- Lower half of a drone's slide-in battery case. 100,000 a year.
- Datum: the bay's end stop, y toward its mouth; z up from its runners; x from the middle.
- Bay: 30.4 wide, 10.45 high, mouth at y 85.5. A keyway 1.2 deep runs in the +x wall above z 8.35. The ground is at z -4.
- Latch window in the bay's floor: 14 wide, y 73.7 to 81.7, edge 1 mm thick.
- Two more openings in that floor, 26 wide, y 5.4 to 35.4 and 39.4 to 69.4, leave the case's underside bare.
- Two contact blades, 0.8 thick, at x ±5, z 3.6 to 6, reach to y 4.65.
- Contents: a pouch cell 28 x 50 x 8, 22 g; a circuit board, x -8 to 14, with 1.6 mm holes at x ±5, y 16.7, contact forks beneath it and a charger board on top, x -14 to -1, both boards y 5.2 to 18.7 and 0.6 thick; a micro-USB socket facing -x at y 12.
- A lid closes it at z 9.4.
- It enters one way up only, and one hand releases it. The cell must be shielded from edges and fingers.

A soft cell in a child's hands needs a closed room. Two cross walls fence it off from the boards and the latch, with 0.2 mm at each end by the floor, 0.3 mm at the walls' tops, and 0.65 mm above for swelling. The floor and sides are 0.7 mm polypropylene.

Polypropylene also lets the latch be part of the floor: a tongue 20 mm wide, 18 mm long and 1 mm thick. Its barb catches 0.95 mm deep in the window. Pressing the tongue's end to free it strains the root by about 1.2 % and takes roughly 3 N. The case stands 6 mm out of the mouth, where the thumb finds two ridges.

A 1.2 mm ledge along one upper edge fits the keyway and blocks wrong insertion. The front narrows by 1.2 mm a side, and its floor rises, to find the bay. Flared slots, 1.1 mm wide, guide the blades in. Two pegs pass through forks and boards and line them up with those slots.

CAD program (CadQuery, mm):

```python
"""Battery tray. Here the bay's end stop lies at y -13.45, and the top of its runners at z 1."""

import math
import cadquery as cq

WALL = 0.8
PP_WALL = 0.7
DRAFT = math.tan(math.radians(0.6))
LEAD_IN = 0.35
TAIL_Y = 72
RUNNER_TOP = 1
PACK_HALF, PACK_FRONT, PACK_TAIL, PACK_LOW, PACK_TOP = 15, -13.4, TAIL_Y + 6, RUNNER_TOP + 0.05, 11.2  # it stands out at the tail, to be gripped
PACK_NOSE, PACK_TAPER = 3.5, 1.2  # its nose narrows, and its floor rises, to find the bay
PACK_FLOOR, PACK_RIM = PACK_LOW + PP_WALL, PACK_TOP - WALL
KEY_W, KEY_LOW = 1.2, 9.6  # a ledge along one upper edge lets it in one way up only
CELL, CELL_Y = (28, 50, 8), 31.5
LATCH_ROOT, LATCH_TIP, LATCH_HALF, LATCH_T = 58, PACK_TAIL - 1.9, 10, 1
BARB_Y = 68
BARB_HALF = 6
BARB_H = 1
THUMB_H = 2.8
BOARD_T = 0.6
BOARD_HOLE = 1.6
CONTACT_X = 5
BLADE_H = 2.4
CONTACT_SLOT = 1.1
PROTECTION_AT = (0, -1.5, 6)
CHARGER_AT = (*PROTECTION_AT[:2], PROTECTION_AT[2] + BOARD_T)
PROTECTION_PEGS = [(side * CONTACT_X, 4.7) for side in (1, -1)]  # they pass through the forks' heels too
USB_Y, USB_W = 0, 8.4  # opening for a micro-USB B socket
FORK_T = 0.4
FORK_Z = PROTECTION_AT[2] - FORK_T


def outline(corners, z, inset=0.0):
    """A closed wire at height z round counter-clockwise corners (x, y) or (x, y, radius), drawn in by inset."""
    points = [cq.Vector(c[0], c[1], 0) for c in corners]
    bends, edges = [], []
    for a, b, c, corner in zip(points[-1:] + points[:-1], points, points[1:] + points[:1], corners):
        come, go = (b - a).normalized(), (c - b).normalized()
        turn = math.atan2(come.cross(go).z, come.dot(go))
        left = cq.Vector(-come.y - go.y, come.x + go.x, 0).normalized()
        tip = b + left * (inset / math.cos(turn / 2)) + cq.Vector(0, 0, z)
        radius = corner[2] - inset if len(corner) > 2 else 0
        run = radius * math.tan(turn / 2)
        bends.append((tip - come * run, tip + left * (radius / math.cos(turn / 2) - radius), tip + go * run))
    for (start, middle, end), following in zip(bends, bends[1:] + bends[:1]):
        if (start - end).Length > 1e-6:
            edges.append(cq.Edge.makeThreePointArc(start, middle, end))
        edges.append(cq.Edge.makeLine(end, following[0]))
    return cq.Wire.assembleEdges(edges)


def stack(corners, *levels):
    """A solid through an outline at levels (z, inset): drafted walls and bevels."""
    return cq.Workplane(obj=cq.Solid.makeLoft([outline(corners, z, inset) for z, inset in levels], True))


def both(half):
    return [*half, *((-c[0], *c[1:]) for c in reversed(half))]


def rib(x0, x1, y0, y1, root, tip, draft=DRAFT):
    """A drafted block along z; the sizes hold at its tip."""
    width, length, spread = abs(x1 - x0), abs(y1 - y0), 2 * draft * abs(tip - root)
    return (
        cq.Workplane("XY", origin=((x0 + x1) / 2, (y0 + y1) / 2, root))
        .rect(width + spread, length + spread)
        .workplane(offset=tip - root)
        .rect(width, length)
        .loft(ruled=True)
    )


def pack_plan(key=0.0):
    left = [(PACK_HALF - PACK_TAPER, PACK_FRONT, 1), (PACK_HALF, PACK_FRONT + PACK_NOSE, 3), (PACK_HALF, PACK_TAIL, 2.5)]
    keyed = [left[0], (PACK_HALF + key, PACK_FRONT + PACK_NOSE, 3), (PACK_HALF + key, PACK_TAIL, 2.5)]
    return [*keyed, *both(left)[3:]]


def pack_ramp(inset):
    rise = math.degrees(math.atan2(PACK_TAPER, PACK_NOSE))
    return (
        cq.Workplane("XY")
        .box(60, 13, 10, centered=False)
        .translate((-30, -10, -10))
        .rotate((0, 0, 0), (1, 0, 0), -rise)
        .translate((0, PACK_FRONT + PACK_NOSE, PACK_LOW + 1.06 * inset))
    )


def pack_room(inset):
    return stack(pack_plan(), (PACK_LOW + inset, inset + 0.1), (PACK_RIM + 2, inset - 0.02)).cut(pack_ramp(inset))


def pack_openings():
    """Flared slots for the two blades, and the notch for the charging socket. The lid closes them from above."""
    half, wall, (_, y, z) = CONTACT_SLOT / 2, PACK_FRONT + PP_WALL - 0.3, CHARGER_AT
    flare = [(half + 1.2, wall - 1.2), (half, wall), (half, PACK_FRONT + 2)]
    slot = stack(both(flare), (FORK_Z - BLADE_H + 0.6, 0), (PACK_RIM + 2, -0.08))
    slots = [slot.translate((x, 0, 0)) for x in (CONTACT_X, -CONTACT_X)]
    return [*slots, rib(-PACK_HALF - 2, 2 - PACK_HALF, y + USB_Y - USB_W / 2, y + USB_Y + USB_W / 2, PACK_RIM + 2, z + 0.2)]


def charger_vents():
    """Narrow slots in the floor under the board only, none under the cell."""
    return (
        cq.Workplane("XY", origin=(0, PROTECTION_AT[1] - 2, PACK_LOW))
        .rarray(2.4, 1, 10, 1)
        .slot2D(7.5, 1.1, 90)
        .extrude(LATCH_T)
    )


def board_peg(x, y, root):
    """A drafted peg up to the fork, with a spigot that finds the boards' holes by a chamfered tip."""
    tip, r = CHARGER_AT[2] + 2, (BOARD_HOLE - 0.1) / 2
    return (
        cq.Workplane("XZ", origin=(x, y, 0))
        .polyline([
            (0, root),
            (1.3 + DRAFT * (FORK_Z - root), root),
            (1.3, FORK_Z),
            (r, FORK_Z),
            (r, tip - 2 * LEAD_IN),
            (r - LEAD_IN, tip),
            (0, tip),
        ])
        .close()
        .revolve(360, (0, 0, 0), (0, 1, 0))
    )


def make_battery_tray():
    floor, (board_x, board_y, board_z) = PACK_FLOOR - 0.1, PROTECTION_AT
    tray = stack(pack_plan(), (PACK_LOW, 0.1), (PACK_RIM, 0))
    tray = tray.union(stack(pack_plan(KEY_W), (KEY_LOW, 0.05), (PACK_RIM, 0)))
    for opening in (pack_ramp(0), pack_room(PP_WALL), *pack_openings()):
        tray = tray.cut(opening)

    # Two walls part the cell's room from the board and from the latch; the leads pass over the front one
    for end, top in ((1, PACK_RIM), (-1, board_z + 1.6)):
        y = CELL_Y + end * (CELL[1] / 2 + 0.3)
        tray = tray.union(rib(0.5 - PACK_HALF, PACK_HALF - 0.5, y, y + end * PP_WALL, floor, top))

    # The latch is a tongue in the floor. The thumb that grips the pack's tail presses its two ridges, which lifts the barb
    tongue = cq.Workplane("XY", origin=(0, LATCH_ROOT - 0.5, PACK_LOW)).box(
        2 * LATCH_HALF, LATCH_TIP - LATCH_ROOT + 0.5, LATCH_T, centered=(True, False, False)
    )
    gap = (
        cq.Workplane("XY", origin=(0, 0, PACK_LOW))
        .polyline(both([(LATCH_HALF, LATCH_TIP), (LATCH_HALF, LATCH_ROOT), (LATCH_HALF + 1, LATCH_ROOT), (LATCH_HALF + 1, LATCH_TIP + 1)]))
        .close()
        .extrude(LATCH_T)
    )
    barb = (
        cq.Workplane("YZ")
        .polyline([(BARB_Y - 3, PACK_LOW), (BARB_Y - 0.6, PACK_LOW - BARB_H), (BARB_Y, PACK_LOW - BARB_H), (BARB_Y, PACK_LOW)])
        .close()
        .extrude(BARB_HALF, both=True)
    )
    tray = tray.union(tongue).cut(charger_vents()).cut(gap).union(barb)
    for y, high in ((LATCH_TIP, THUMB_H), (LATCH_TIP - 2.2, THUMB_H - 0.5)):
        tray = tray.union(rib(-BARB_HALF, BARB_HALF, y - LATCH_T, y - 0.1, PACK_LOW, PACK_LOW - high))

    # Pegs through forks and boards put them in line with the slots; four ledges carry the boards' outer edges
    for x, y in PROTECTION_PEGS:
        tray = tray.union(board_peg(board_x + x, board_y + y, floor))
    for side, top in ((1, board_z), (-1, CHARGER_AT[2])):
        for y in (board_y - 5.6, board_y + 5):
            tray = tray.union(rib(side * (PACK_HALF - 2), side * (PACK_HALF - 0.5), y - PP_WALL / 2, y + PP_WALL / 2, floor, top))
    return tray


result = make_battery_tray()
```
